A closed motor is cooled by a radial fan on its rear end. This part guards the fan and turns its air forward along the fins of the frame, whichever way the fan spins.

Distances run rearward from the frame's rear face. The fan is 92 mm across and lies from 14 to 36 mm. The frame is an octagon, 108 mm across its main flats and 124 mm across the corner flats, with fins outside a 101 mm tube. The motor's end shield offers four M3 threads at 4 mm, in pads 55.3 mm from the axis on two opposite sides, 14 mm either side of the centre line.

A 12 mm test finger must not reach the fan. The part may extend 85 mm rearward and be 135 mm wide, but over its first 20 mm a box above leaves only 58.5 mm of height from the axis. Surroundings: up to 40 °C, dust and oil mist. Quantity: 6,000 a year.

A hood with a grille comes out of one injection mould complete. PA6-GF30 withstands oil mist and motor warmth, and as an insulator it needs no earth connection. Walls are 2 mm throughout, so that they cool evenly, and the sides have 3° of draft.

The hood is an octagon like the frame, 115 mm across the main flats. At its open end the inside lies 1.5 mm outside the fin tips, so the air is led into the gaps between the fins.

It is 46 mm long. That leaves 8 mm between fan and grille for the air to enter, and more than 7 mm beside the fan for it to turn forward.

The grille has four rings of slots, each 5.5 mm wide, which stop the 12 mm finger. Eight spokes, 6 mm wide, tie the rings together. The slots open about 30 cm².

Four 3.4 mm holes near the rim take the screws from the sides, so no screw stands in the air inlet.

CAD program (CadQuery, mm):

```python
"""Fan cover."""

from math import radians, tan
import cadquery as cq

CLEAR = {3: 3.4, 4: 4.5, 5: 5.5}
PLASTIC = 2
COWL, COWL_CORNERS, COWL_L, COWL_DRAFT, COWL_SCREW = 115, 131, 46, 3, (14, 4)


def slope(angle):
    return tan(radians(angle))


# square to the drafted wall, at the height of the screws
COWL_SCREWS = cq.Plane(
    origin=(COWL / 2 - COWL_SCREW[1] * slope(COWL_DRAFT), 0, COWL_SCREW[1]),
    xDir=(0, 1, 0),
    normal=(1, 0, slope(COWL_DRAFT)),
)


def octagon(flats, corner_flats, radius):
    return (
        cq.Sketch()
        .rect(flats, flats)
        .rect(corner_flats, corner_flats, angle=45, mode="i")
        .vertices()
        .fillet(radius)
        .reset()
    )


def cowl_body(inset):
    return (
        cq.Workplane("XY")
        .placeSketch(octagon(COWL - 2 * inset, COWL_CORNERS - 2 * inset, 9 - inset))
        .extrude(COWL_L - inset, taper=COWL_DRAFT)
        .faces(">Z")
        .edges()
        .fillet(3.5 - inset)
    )


def cowl_moulding():
    slots = cq.Sketch()  # grille
    for r in (44, 36, 28, 20):
        slots = slots.circle(r).circle(r - 5.5, mode="s")
    for angle in range(0, 180, 45):
        slots = slots.rect(COWL, 6, angle=angle, mode="s")
    grille = cq.Workplane("XY", origin=(0, 0, COWL_L)).placeSketch(slots).extrude(-PLASTIC)
    return cowl_body(0).cut(cowl_body(PLASTIC)).cut(grille)


screw_holes = (
    cq.Workplane(COWL_SCREWS)
    .pushPoints([(side * COWL_SCREW[0], 0) for side in (-1, 1)])
    .circle(CLEAR[3] / 2)
    .extrude(-2 * PLASTIC)
)

cover = cowl_moulding()
for a in (0, 180):
    cover = cover.cut(screw_holes.rotate((0, 0, 0), (0, 0, 1), a))

result = cover
```
